Design the housing of a tilting underwater camera. It is welded to the aluminium drum that turns it. Datum: the drum's axis; distances run forward.
- The drum is 48 mm across and lies square to the housing. Leads come through a 20 mm hole in it.
- On both sides, along the drum's direction, a 10 mm tube with a 6 mm bore is welded on at 45 mm. Each leads to a lamp.
- The camera module is 35 mm across and 40 mm long, with its front level with the housing's.
- In front lies a 40 × 4 mm window on a 35.5 × 1.5 mm O-ring, held by a screwed ring, M42 × 1, with 7.5 mm of thread.
- 1 MPa outside presses the window in with about 1.2 kN.
- It is the foremost part of the vehicle and meets walls first.
- One per vehicle, 120 a year.

The screwed ring fixes the outside at 42 mm. Aluminium 6061 welds to the drum and keeps the tilting mass low. The part is turned from bar, and then its rear end is milled to a 48 mm saddle.

From the front come 8 mm of thread and a 2 mm relief. In the face a 38.6 mm recess, 1.15 mm deep, squeezes the 1.5 mm O-ring by 0.35 mm. The window then rests on the rim.

The module slides into a 35.2 mm bore and stops on a lip, 31 mm inside and 2 mm thick. Behind the lip the bore opens to 38 mm, to give the leads room. The 2 mm wall there carries 42/(2 × 2) = 10.5 MPa.

The lamp holes set the length. They are 6 mm wide at 45 mm, so they end at 48. The lip lies from 50 to 52 mm, just ahead of them, and the 40 mm module puts the front at 92 mm.

The part in build123d (millimetres):

```python
"""Bow camera tube."""

import math
from build123d import *

CAN_D = 34
MODULE_D = 27
MODULE_L = 40
DRUM_D = 48
EYE_D = 42
EYE_L = 92
LAMP_AT = 45
X = Vector(1, 0, 0)
Z = Vector(0, 0, 1)
DOWN = (Align.CENTER, Align.CENTER, Align.MAX)


def sin(a):
    return math.sin(math.radians(a))


def cos(a):
    return math.cos(math.radians(a))


def tan(a):
    return math.tan(math.radians(a))


def at(origin, z=Z, x=None):
    """A place by its origin, its z axis and, roughly, its x axis."""
    z = Vector(z).normalized()
    x = Vector(x) if x is not None else X if abs(z.X) < 0.9 else Z
    return Location(Plane(Vector(origin), x_dir=x - z * x.dot(z), z_dir=z))


def spot(place, x=0, y=0, z=0):
    return (place * Pos(x, y, z)).position


def way(place, x=0, y=0, z=1):
    return spot(place, x, y, z) - place.position


def radial(angle, d, z):
    """On the outside of a round of diameter d, looking outward."""
    return at((d / 2 * cos(angle), d / 2 * sin(angle), z), (cos(angle), sin(angle), 0), Z)


def outline(points, plane=Plane.XY):
    """A face through (a, b) corners. A third value chamfers the corner, or rounds it if negative; a lone number makes the next side an arc, anticlockwise if positive."""
    corners = [p for p in points if isinstance(p, tuple)]
    bows = {sum(isinstance(q, tuple) for q in points[:k]) - 1: p for k, p in enumerate(points) if not isinstance(p, tuple)}
    flat, ends, edges = [Vector(p[0], p[1]) for p in corners], [], []
    for k, (p, corner) in enumerate(zip(flat, corners)):
        size = corner[2] if len(corner) > 2 else 0
        back, on = (flat[k - 1] - p).normalized(), (flat[(k + 1) % len(flat)] - p).normalized()
        half = back.get_angle(on) / 2
        cut = size if size >= 0 else -size / tan(half)
        ends.append((p + back * cut, p + on * cut))
        if size:
            edges.append(Edge.make_line(*ends[-1]) if size > 0 else Edge.make_three_point_arc(ends[-1][0], p - (back + on).normalized() * size * (1 / sin(half) - 1), ends[-1][1]))
    for k in range(len(flat)):
        a, b, r = ends[k][1], ends[(k + 1) % len(flat)][0], bows.get(k)
        if r:
            rise = math.copysign(abs(r) - math.sqrt(max(r * r - (b - a).length ** 2 / 4, 0)), r)
            edges.append(Edge.make_three_point_arc(a, (a + b) / 2 + (b - a).normalized().cross(Z) * rise, b))
        elif (b - a).length > 1e-6:
            edges.append(Edge.make_line(a, b))
    return plane * Face(Wire(edges))


def half_section(*points):
    """The section of a turned piece, from (diameter, z) corners."""
    return outline([(p[0] / 2, *p[1:]) if isinstance(p, tuple) else p for p in points], Plane.XZ)


def groove(d, floor, start, width):
    return [(d, start), (floor, start), (floor, start + width), (d, start + width)]


def drilled(places, d, depth):
    with Locations(*places):
        Cylinder(d / 2, depth, align=DOWN, mode=Mode.SUBTRACT)


def notches(line, hosts):
    """Cuts a tube that lies on line to fit the rounds that it is welded to: (point, direction, diameter) each."""
    for point, direction, d in hosts:
        with Locations(line.inverse() * at(point, direction, way(line))):
            Cylinder(d / 2, 3000, rotation=(0, 0, 180 if (Vector(point) - line.position).length < d else 0), mode=Mode.SUBTRACT)


def window_seat(d, z, module):
    """Corners of a can's front: relief, thread for the bezel, O-ring seat and the module's bore."""
    return [*groove(d, d - 1.5, z - 10, 2), (d, z, 0.5), (module + 3.6, z), (module + 3.6, z - 1.15), (module + 0.2, z - 1.15), (module + 0.2, z - MODULE_L)]


bore = MODULE_D + EYE_D - CAN_D
with BuildPart() as piece:
    revolve(half_section((EYE_D, 11), *window_seat(EYE_D, EYE_L, bore), (bore - 4, EYE_L - MODULE_L), (bore - 4, EYE_L - MODULE_L - 2), (EYE_D - 4, EYE_L - MODULE_L - 2), (EYE_D - 4, 11)), Axis.Z)
    notches(Location(), [((0, 0, 0), X, DRUM_D)])
    drilled([radial(0, EYE_D, LAMP_AT)], 6, EYE_D)

result = piece.part
```
